Two of these hold a bearing bridge behind the gear plate of a dial gauge, so 60,000 are needed a year. The plate is brass, 2 mm thick, with a 3.0 mm hole for each; the bridge is 1 mm thick, also with 3.0 mm holes, must sit 3.9 mm from the plate, come off for service and return to the same place, and is held by an M2×4 screw whose head bears on its far side. Forces from the gears stay below 20 N, even when the gauge's plunger is let go, so tightening the screw is the main load, and the tips of the nearest wheel pass 2.7 mm from the pillar's axis.

The pillar sets a distance and a position, and holds a thread. All of that can be turned from free-cutting brass C360 bar.

The body is 4 mm across and 3.9 mm long. Its 2 mm radius leaves 0.7 mm to the wheel's tips, and its shoulders stand 0.5 mm proud of the 3 mm holes all round.

The plate end has a spigot of 3.03 mm, pressed in for good. It is 1.95 mm long, so it stays just below the plate's front face.

The bridge end is 2.97 mm, a sliding fit that finds the same place after service. It is 0.7 mm long in a 1 mm bridge, so the screw clamps the bridge and not the pillar's end.

The M2 thread runs right through, which avoids a blind hole, and the screw engages 3.7 mm of it.

The part in CadQuery (millimetres):

```python
"""Short pillar."""

import cadquery as cq

PLAY = 0.03
TIGHT = 0.03
M2 = 2
EDGE = 0.15
PLATE_T = 2
SHORT = 3.9
PILLAR_D = 4
SPIGOT_D = 3
SPIGOT_L = 0.7
SPIGOT_IN = PLATE_T - 0.05


def turn(*points):
    """Revolves a half section, given as (diameter, z), about the z axis."""
    section = [(d / 2, z) for d, z in points]
    return cq.Workplane("XZ").polyline(section).close().revolve(360, (0, 0), (0, 1))


SPIGOT = [(SPIGOT_D - 0.1, SPIGOT_IN), (SPIGOT_D + TIGHT, SPIGOT_IN - EDGE), (SPIGOT_D + TIGHT, 0)]


def pillar(d, length):
    return turn((0, SPIGOT_IN), *SPIGOT, (d, 0), (d, -length), (0, -length))


result = (
    pillar(PILLAR_D, SHORT)
    .faces("<Z").workplane()
    .circle((SPIGOT_D - PLAY) / 2).extrude(SPIGOT_L)  # locates the bridge
    .faces("<Z").workplane()
    .hole(M2)
)
```
